A robot's cables enter through a dust-tight box on its base, and this piece is the box's floor and its inner wall; 600 are needed a year. It closes a hood that is 314 mm wide and 243 mm high inside, with 3 mm radii in its upper corners and sides that bend outward into feet at the bottom, with a radius of 6 mm on the inside, and reaches 157 mm from the wall's outside to the connector plate, all joined for good. The cables pass through the wall by a round seal of 112 mm bore centred 82 mm above the floor's underside, and an M10 stud fixes their clamp through the floor, midway across and 26 mm in from the wall's outside.

The box has to be tight, so every seam that can be left out is one less to leak. Floor and inner wall are therefore one sheet of 3 mm S235 with a single square bend, which saves a weld 314 mm long in the corner that is hardest to reach.

The remaining edges are welded to the hood and the connector plate. Above the bend the wall follows the hood's inside exactly, even in the 3 mm radii at its top, so the gap there is even. Along the floor's two sides the hood curves away into its feet, and the gap widens from 0.8 mm at the floor's upper face to 6 mm at its underside. Those two seams are welded from below, into that groove, and kept from standing out so that the box sits flat on the base.

Both holes are laser-cut while the sheet is flat. The 112 mm opening starts 26 mm above the underside, 20 mm clear of the bend, so folding doesn't pull it out of round and the seal meets a flat face. The clamp's hole is 11 mm. Powder coat goes on after welding, when it can cover the seams as well.

CAD program (FreeCAD, mm):

```python
"""Junction tray. Floor and inner wall of the junction box.
z = 0 is the floor's underside. x counts from the upright axis that the robot turns about, so the wall's outside lies at x = -308."""

import math
import FreeCAD as App
import Part
from FreeCAD import Vector

CLEAR = {3: 3.4, 4: 4.5, 5: 5.5, 6: 6.6, 8: 9, 10: 11, 12: 13.5, 16: 17.5, 24: 26}  # ISO 273 medium
BASE_T = 28
BASE_WINDOW_Z = 110
BUTTRESS_X = -306
HOOD_X = (-470, BUTTRESS_X - 2)
HOOD_W = 320
HOOD_H = 246
HOOD_T = 3
DUCT_SEAL = (112, 146, 0, 15)
PANEL_T = 5
BASE_CLAMP = (HOOD_X[1] - 26, 10)  # under the junction box: x, thread


def folded(x0, x1, height, t, r, y0, y1):
    """A strip from y0 to y1 with a square bend of inner radius r between its floor and its wall."""
    cx, cz = x1 - t - r, t + r

    def on_bend(radius):
        return Vector(cx + radius * math.sqrt(0.5), y0, cz - radius * math.sqrt(0.5))

    a = Vector(x0, y0, 0)
    b = Vector(cx, y0, 0)
    c = Vector(x1, y0, cz)
    d = Vector(x1, y0, height)
    e = Vector(x1 - t, y0, height)
    f = Vector(x1 - t, y0, cz)
    g = Vector(cx, y0, t)
    h = Vector(x0, y0, t)
    profile = [
        Part.LineSegment(a, b),
        Part.Arc(b, on_bend(r + t), c),
        Part.LineSegment(c, d),
        Part.LineSegment(d, e),
        Part.LineSegment(e, f),
        Part.Arc(f, on_bend(r), g),
        Part.LineSegment(g, h),
        Part.LineSegment(h, a),
    ]
    wire = Part.Wire([line.toShape() for line in profile])
    return Part.Face(wire).extrude(Vector(0, y1 - y0, 0))


top = HOOD_H - HOOD_T
tray = folded(HOOD_X[0] + PANEL_T, HOOD_X[1], top, HOOD_T, HOOD_T, HOOD_T - HOOD_W / 2, HOOD_W / 2 - HOOD_T)

# Upper corners of the wall
corners = [e for e in tray.Edges if abs(e.CenterOfMass.z - top) < 0.01 and e.Length < HOOD_T + 0.01]
tray = tray.makeFillet(HOOD_T, corners)

clamp_hole = Part.makeCylinder(CLEAR[BASE_CLAMP[1]] / 2, HOOD_T + 2, Vector(BASE_CLAMP[0], 0, -1))
window = Part.makeCylinder(DUCT_SEAL[0] / 2, HOOD_T + 2, Vector(HOOD_X[1] - HOOD_T - 1, 0, BASE_WINDOW_Z - BASE_T), Vector(1, 0, 0))
tray = tray.cut(clamp_hole).cut(window)

result = tray
Part.show(result)
```
